Thermoelectric modules in our analyzer sit between a heat sink and a plastic frame, and damp air must be kept from them. Design the seal between frame and sink.

Datum is the centre of the module row, u along it and v up. Frame and sink face each other with flat lands out to u ±49 and v −20 to +18.5. At the +u end the frame's land is open from v −17.4 to +4, where the leads go out; epoxy is poured in there after the screws are tight. The sink's milled seat, u ±44, must stay clear. So must the modules, their screws and their leads, which fill v −17.4 to +15.7. Once the screws are tight, the lands are 1.4 mm apart. Those screws press with 1,480 N in all, which belongs to the modules; the seal may take 5 % of it at most. Temperatures swing up to 95 °C on the hot side, thousands of times. The seal must stay in place while the stack is built. 700 a year.

The screws' force is meant for the modules, so the seal has to be very soft. A solid rubber ring in a 1.4 mm gap would take too much of it. I use closed-cell silicone sponge, 2 mm thick and squeezed 30 %. Closed cells stop damp air and water, and silicone stands 95 °C. It does let water vapour seep through, so the modules must not be cooled below the room's dew point unless their own edges are sealed.

The outline follows the lands, 98 × 38.5 mm, with an 88 × 33.1 mm window that just clears seat, screws and leads. The rim is 5 mm wide at the ends and 2.6 to 2.8 mm along the sides, about 860 mm² in all. The leads' way out leaves 107 mm² of it unsqueezed. At roughly 58 kPa the other 753 mm² take 44 N, or 3.0 % of the screws' force.

It is die-cut in one piece, so there is no joint to leak. But the gasket alone doesn't seal the leads' way out: over those 21.4 mm no land squeezes the sponge, and epoxy hardly sticks to silicone. So once the epoxy has set, I run a bead of neutral-cure silicone sealant over the sponge's outer edge there, from epoxy to sink. It goes 2 mm past the opening on each side, on to where the sponge is squeezed, and so is 25.4 mm long. It stands out 2 mm at most, as the clamp plate round the stack is only 3 mm from the frame's end, and it cures for a day before the stack goes in there. Laid after the screws are tight, it takes none of their force. The model doesn't show this bead, and still lacks any seal on the modules' own edges. An adhesive back holds it on the sink while modules and frame are laid on.

The part in build123d (millimetres):

```python
"""Heater gasket."""

from build123d import *

PLAY = 0.2
MODULE_SEAT_L = 88
TEC_EAR_V = 15.5
HEATER_L = 98
HEATER_V = (-20, 18.5)
GASKET_T = 2
CHANNEL_V = -17.4


def span(x0, x1, y0, y1, r=0, mode=Mode.ADD):
    """A rectangle between these limits, in a sketch."""
    with Locations(((x0 + x1) / 2, (y0 + y1) / 2)):
        if r:
            RectangleRounded(abs(x1 - x0), abs(y1 - y0), r, mode=mode)
        else:
            Rectangle(abs(x1 - x0), abs(y1 - y0), mode=mode)


def pad(x0, x1, y0, y1, r=0, z=0):
    """The sketch of a rectangle at height z."""
    with BuildSketch(Plane.XY.offset(z)) as shape:
        span(x0, x1, y0, y1, r)
    return shape.sketch


HEATER = (-HEATER_L / 2, HEATER_L / 2, *HEATER_V, 2)
GASKET_WINDOW = (-MODULE_SEAT_L / 2, MODULE_SEAT_L / 2, CHANNEL_V, TEC_EAR_V + PLAY, 1)

# No land squeezes the sponge at the leads' way out: there a bead of silicone sealant over its outer edge joins epoxy and sink
with BuildPart() as gasket:
    extrude(pad(*HEATER), GASKET_T)
    extrude(pad(*GASKET_WINDOW), GASKET_T, mode=Mode.SUBTRACT)

result = gasket.part
```
